At the bottom of each robot leg, one part spaces the two shin plates and carries the rubber toe. Datum: midway between the plates on their screw line, x toward the floor.

- The shin plates are 2 mm thick with inner faces 32 mm apart. Each has two slots, 5.3 mm along x and 4.3 mm high, at x = ±6.5. An M3 screw comes in through each plate at x = 0 and reaches 8 mm inward.
- The toe is a rubber cap, 14 × 10 mm outside, from x = 14 to 33. Its pocket is 8.8 × 3.8 mm and 15 mm deep. It must hold without glue and come off by hand when worn.
- At the toe: 12 N square to the part's flat, or 19 N sideways.

It drops on hard floors. Make 3,000 a year.

The slots suggest a 4 mm plate on edge between the shins, so the part can be cut flat by laser from acetal sheet, which is tough enough for knocks.

Four pegs, 5 mm long and 2 mm high, fill the shin plates' slots and take the twist. Threads in acetal would wear with repairs. I cut a T slot from each edge instead: 3.2 mm wide and 9.5 mm deep for the screw, with a seat 3 mm in that holds an M3 nut.

The toe goes on a finger 9 mm wide that ends at x = 29. It is 0.2 mm larger than the pocket both ways, and two barbs on each edge, 0.5 mm high, keep the toe on. The plate's shoulders reach down beside the toe, with 1.3 mm of room for its wall to swell.

The finger is weakest across the flat, where the radii at its root end: 12 N × 20 mm / 24 mm³ = 10 MPa, well inside what acetal bears. That holds for steady loads. Acetal takes knocks badly at a notch, and if the root's two inside corners were sharp, a drop could crack the finger there. So each has a 1.5 mm radius; the toe starts 2.5 mm below the root, which leaves 1 mm between them. A 3 mm hole lies above the finger.

The model, in build123d:

```python
"""Foot plate. One flat lies on z = 0, so the screw line is at z = 2."""

from build123d import *

M3_CLEAR = 3.2
NUTS = {2: (4, 1.6), 3: (5.5, 2.4)}  # ISO 4032: across flats, height
SERVO_GAP = 32
PLATE_T = 2
SLOT_PLAY = 0.3
FOOT_T, FOOT_TOP, FOOT_SHOULDER, FOOT_CHIN = 4, -11, 16, (22, 9.5)
PEG_L, PEG_AT = 5, 6.5
NUT_SEAT, FOOT_SLOT = 3, 9.5  # from the foot's edge to its nut, and to the end of the screw's slot
FOOT_HOLE_AT, FOOT_HOLE_D = 6.5, 3
TOE_W = 14
TOE_ROOM = 1.3  # on each side of the toe, for its wall to swell over the barbs
FINGER_ROOT = 11.5
FINGER_ROOT_R = 1.5  # in the root's two inside corners: acetal takes knocks badly at a notch
FINGER_TIP = 29
FINGER_W = 9
BARBS, BARB_L, BARB_H = (18, 22.5), 3, 0.5  # on both edges of the finger


def corners(w, h):
    return [(a * w / 2, b * h / 2) for a in (1, -1) for b in (1, -1)]


def pin_field(columns, rows, pitch_x, pitch_y):
    return [((c - (columns - 1) / 2) * pitch_x, (r - (rows - 1) / 2) * pitch_y) for c in range(columns) for r in range(rows)]


edge = SERVO_GAP / 2
barbs = [(x + dx, FINGER_W / 2 + dy) for x in BARBS for dx, dy in ((0, 0), (0, BARB_H), (BARB_L, 0))]
half = [(FOOT_TOP, edge), (FOOT_SHOULDER, edge), FOOT_CHIN, (FOOT_CHIN[0], TOE_W / 2 + TOE_ROOM), (FINGER_ROOT, TOE_W / 2 + TOE_ROOM),
        (FINGER_ROOT, FINGER_W / 2), *barbs, (FINGER_TIP - 2, FINGER_W / 2), (FINGER_TIP, FINGER_W / 2 - 2)]
nut_af, nut_h = NUTS[3]
with BuildPart() as foot:
    with BuildSketch() as outline:
        Polygon(*[(x, -y) for x, y in half], *reversed(half), align=None)
        fillet(outline.vertices().sort_by_distance((FINGER_ROOT, 0, 0))[:2], FINGER_ROOT_R)
        with Locations(*corners(2 * PEG_AT, 2 * edge)):
            RectangleRounded(PEG_L, 2 * PLATE_T, 0.4)
        with Locations((0, edge), (0, -edge)):  # T slots: the screw's way and the nut's seat
            Rectangle(M3_CLEAR, 2 * FOOT_SLOT, mode=Mode.SUBTRACT)
        with Locations(*pin_field(1, 2, 0, 2 * (edge - NUT_SEAT) - nut_h - SLOT_PLAY)):
            Rectangle(nut_af + SLOT_PLAY, nut_h + SLOT_PLAY, mode=Mode.SUBTRACT)
        with Locations((FOOT_HOLE_AT, 0)):
            Circle(FOOT_HOLE_D / 2, mode=Mode.SUBTRACT)
    extrude(amount=FOOT_T)

result = foot.part
```
